When a spraying drone is packed for transport, two folded arms lie along each side of its body, one above the other. This part holds the upper arm's tube.

- Datum: the centre of a flat, almost upright seat on the body, which reaches 25 mm below and 43 mm above it. Two M3 threads lie 9 mm above and below the datum.
- The tube is 30 mm across. Its centre comes to rest 94.2 mm out and 57.5 mm up, and it arrives from outboard.
- A rubber liner, 36.4 mm across and 12 mm wide, grips the tube and must stay in this part. Its mouth faces outboard.
- A lower arm, 41 mm across, lies 67.5 mm out and 6.5 mm below the datum, and falls by about 10° toward the tail. Keep clear of it.
- Jolts on farm tracks: 60 N up, down or outward.
- The screws must be reached from outboard.
- 1,200 a year, outdoors.

The tube lies far out from a small seat, so a solid arm would be heavy and too thick to mould well. I make an open triangle in PA6-GF30: a 44 mm foot, two struts and a ring for the liner. It is 12 mm wide and parted in its middle plane, with 0.5° of draft each way.

A 60 N load at 94 mm gives 5.7 N m, or about 130 N at each end of the foot and 160 N along the slanting lower strut. The screwdriver must pass through the lower strut, so two core pins leave 7 mm holes there. The remaining section is about 16 mm², which gives 10 MPa before bending.

The foot is bent hardest at its screws, so it is 5.5 mm thick, against 3.5 mm for the ring. The screws stand 13 mm inside its ends, so 130 N bends it there with 1.7 N m. At 3.5 mm thick and less the 3.9 mm hole, its section modulus would be 16.5 mm³, which gives about 100 MPa, and moist PA6-GF30 breaks at about that. At 5.5 mm the modulus is 40.8 mm³ and the stress 41 MPa. I ask the assembly's designer for M3 × 12 screws here in place of M3 × 10, so that they still reach 6.5 mm beyond the foot.

The ring's mouth is 33.4 mm wide. The tube passes it freely, while the liner can't leave through it, so the rubber does the gripping and the nylon need not flex. Nothing in the ring stops the liner from sliding out along the tube, so it must be glued in. The lower strut clears the other arm by about 5 mm at the clip's front edge, where that arm is highest.

The model, in build123d:

```python
"""High stowage clip. The origin is the datum on the seat; X points outboard, Y up the seat and Z along the body."""

from collections import namedtuple
from functools import cache
from math import cos, radians, sin, tan
from build123d import *

Arm = namedtuple("Arm", "name rotor heading length height roll propeller")
Bore = namedtuple("Bore", "at along d depth kind", defaults=["drill"])
X = Vector(1, 0, 0)
Z = Vector(0, 0, 1)
SIDES = (1, -1)
CUT = Mode.SUBTRACT
DRAFT = 1
FINE_DRAFT = 0.5
WALL = 3
M3_WIDE = 3.9
DRIVER_D = 7  # lets an M3 button head, 5.7 across, and its driver through
BEAM_X = 100.5
BEAM_H = 45
BEAM_Z = WALL + BEAM_H / 2
LEG_Y = (-120, 86)
SOCKET_W = 34
WING_TOP = 69
CHEEK_IN = 82.5
CHEEK_OUT = 118.5
REAR_TOP = 113
END_ROLL = -110  # for the front and rear arms, which this clip doesn't hold
ARMS = [
    Arm("front", (0, -671), -90, 407, 74, END_ROLL, -3),
    Arm("front left", (636, -358), -17, 521, 35, -10, 69),
    Arm("rear left", (636, 358), 22, 552, 81, 180, 110),
    Arm("rear", (0, 649), 90, 407, 74, END_ROLL, 3),
    Arm("rear right", (-636, 358), 158, 552, 81, 0, 72),
    Arm("front right", (-636, -358), 197, 521, 35, 190, 110),
]
FOLD = 102
PIN_Y = 21
EAR_FRONT = 9
EAR_OUT = 8
STOP_X = EAR_FRONT * cos(radians(FOLD)) - EAR_OUT * sin(radians(FOLD))
SEAT_X = STOP_X - 4.5
CLIP_W, CLIP_BAR, CLIP_BORE, CLIP_FOOT, CLIP_STRUT, CLIP_PITCH = 12, 3.5, 36.4, 44, 18, 18
CLIP_FOOT_T = 5.5  # thicker than the other bars, as the struts bend the foot at its screw holes
CLIP_JAW, CLIP_MOUTH = [(-3, 20.6), (7, 20.8), (15, 22.4)], [(0, 16.7), (8, 16.7), (25, 21.5)]  # halves, from the tube's centre toward the mouth


def slope(angle):
    return tan(radians(angle))


def facing(at, out, x_dir=None):
    """A place whose Z points along out."""
    return Plane(origin=at, z_dir=out, x_dir=x_dir).location


def spot(place, *point):
    return (place * Pos(*point)).position


def way(place, direction=Z):
    return spot(place, direction) - place.position


def anticlockwise(points):
    area = sum(a[0] * b[1] - a[1] * b[0] for a, b in zip(points, [*points[1:], points[0]]))
    return list(points) if area > 0 else list(points)[::-1]


def outline(points, plane=Plane.XY, r=0):
    with BuildSketch(plane) as sketch:
        Polygon(*anticlockwise(points), align=None)
        if r:
            fillet(sketch.vertices(), r)
    return sketch.sketch


def disc(d, plane=Plane.XY, bore=0):
    with BuildSketch(plane) as sketch:
        Circle(d / 2)
        if bore:
            Circle(bore / 2, mode=CUT)
    return sketch.sketch


def drafted(sketch, amount, angle, mode=Mode.ADD):
    """Extrudes a sketch, and drafts the sides so that it narrows on the way."""
    solids = []
    for face in sketch.faces():
        run = face.normal_at() * amount
        prism = Solid.extrude(face, run)
        sides = [f for f in prism.faces() if abs(f.normal_at().dot(run.normalized())) < 0.5]
        solids.append(prism.draft(sides, Plane(origin=face.center(), z_dir=run), angle))
    return add(solids, mode=mode)


def peg(at, along, d, length, taper=0):
    plane = Plane(origin=at, z_dir=along)
    return Solid.make_cone(d / 2, d / 2 - length * slope(taper), length, plane) if taper else Solid.make_cylinder(d / 2, length, plane)


def drill(bores):
    """Cuts holes; a blind one ends in the drill's point."""
    points = [Solid.make_cone(b.d / 2, 0, 0.3 * b.d, Plane(Vector(b.at) + b.along * b.depth, z_dir=b.along)) for b in bores if b.kind == "blind"]
    for cutters in filter(None, ([peg(*bore[:4]) for bore in bores], points)):
        add(cutters, mode=CUT)


def seat(arm):
    """Where an arm's root bears on the drafted wall of its pod."""
    reach = arm.length * cos(radians(DRAFT))
    return Pos(*arm.rotor, arm.height) * Rot(0, 0, arm.heading) * Pos(-reach, 0, 0) * Rot(0, DRAFT, 0)


def hinge(arm):
    return seat(arm) * Rot(arm.roll, 0, 0) * Pos(-SEAT_X, 0, 0)


def socket_face(side, y, z, out=1):
    """A place on the outer or inner wall of a beam socket, with Y up the wall."""
    half, top = (SOCKET_W / 2, WING_TOP) if y < 0 else ((CHEEK_OUT - CHEEK_IN) / 2, REAR_TOP)
    x = BEAM_X + out * (half - (top - z) * slope(DRAFT))
    return facing((side * x, y, z), (side * out, 0, -slope(DRAFT)), (0, side * out, 0))


def stowed(arm, y, fold=FOLD):
    """Where a folded left arm crosses the plane of its clip: out from the clip's foot, and up."""
    folded = hinge(arm) * Pos(0, PIN_Y, 0) * Rot(0, 0, fold) * Pos(0, -PIN_Y, 0)
    centre = spot(folded, (y - folded.position.Y) / way(folded, X).Y, 0, 0)
    local = spot(socket_face(1, y, BEAM_Z).inverse(), centre)
    return local.Z, local.Y


def jaw_plane(arm, station):
    """At the centre of a stowed tube, with X toward the side that the arm comes from."""
    centre = Vector(stowed(arm, station))
    return Plane(centre, x_dir=Vector(stowed(arm, station, FOLD - 1)) - centre, z_dir=Z)


def jaw_outline(half, plane=Plane.XY):
    return outline([(a, k * b) for k in SIDES for a, b in half[::k]], plane)


JAWS = [jaw_plane(arm, station) for arm, station in zip((ARMS[2], ARMS[1]), LEG_Y)]
CLIP_BORES = [Bore((0, k * CLIP_PITCH / 2, 0), X, M3_WIDE, CLIP_FOOT_T + 2) for k in SIDES]


def clip_cores():
    """The pins that form the driver's way to each screw."""
    return [peg((CLIP_FOOT_T, k * CLIP_PITCH / 2, 0), X, DRIVER_D, 160) for k in SIDES]


def stowage_clip(jaw, drilled):
    """A foot, a strut from each of its ends, and a jaw for the rubber liner."""
    x, y, _ = jaw.origin
    half = CLIP_FOOT / 2
    strut = [(0, -half), (CLIP_FOOT_T, -half), (x, y - CLIP_STRUT / 2), (x, y + CLIP_STRUT / 2), (CLIP_FOOT_T, half), (0, half)]
    window = [(a, b + k * 1.2 * CLIP_BAR) for (a, b), k in zip(strut[1:5], (1, 1, -1, -1))]
    with BuildPart() as part:
        with BuildSketch() as frame:
            add(outline(strut))
            add(outline(window), mode=CUT)
            add(disc(CLIP_BORE + 2 * CLIP_BAR, jaw))
            add(jaw_outline(CLIP_JAW, jaw))
            add(disc(CLIP_BORE, jaw), mode=CUT)
            add(jaw_outline(CLIP_MOUTH, jaw), mode=CUT)
        drafted(frame.sketch, CLIP_W / 2, FINE_DRAFT)
        mirror(about=Plane.XY)
        add(clip_cores(), mode=CUT)
        drill(CLIP_BORES if drilled else [])
    return part.part


@cache
def make_high_stowage_clip(drilled=True):
    return stowage_clip(JAWS[0], drilled)


result = make_high_stowage_clip()
```
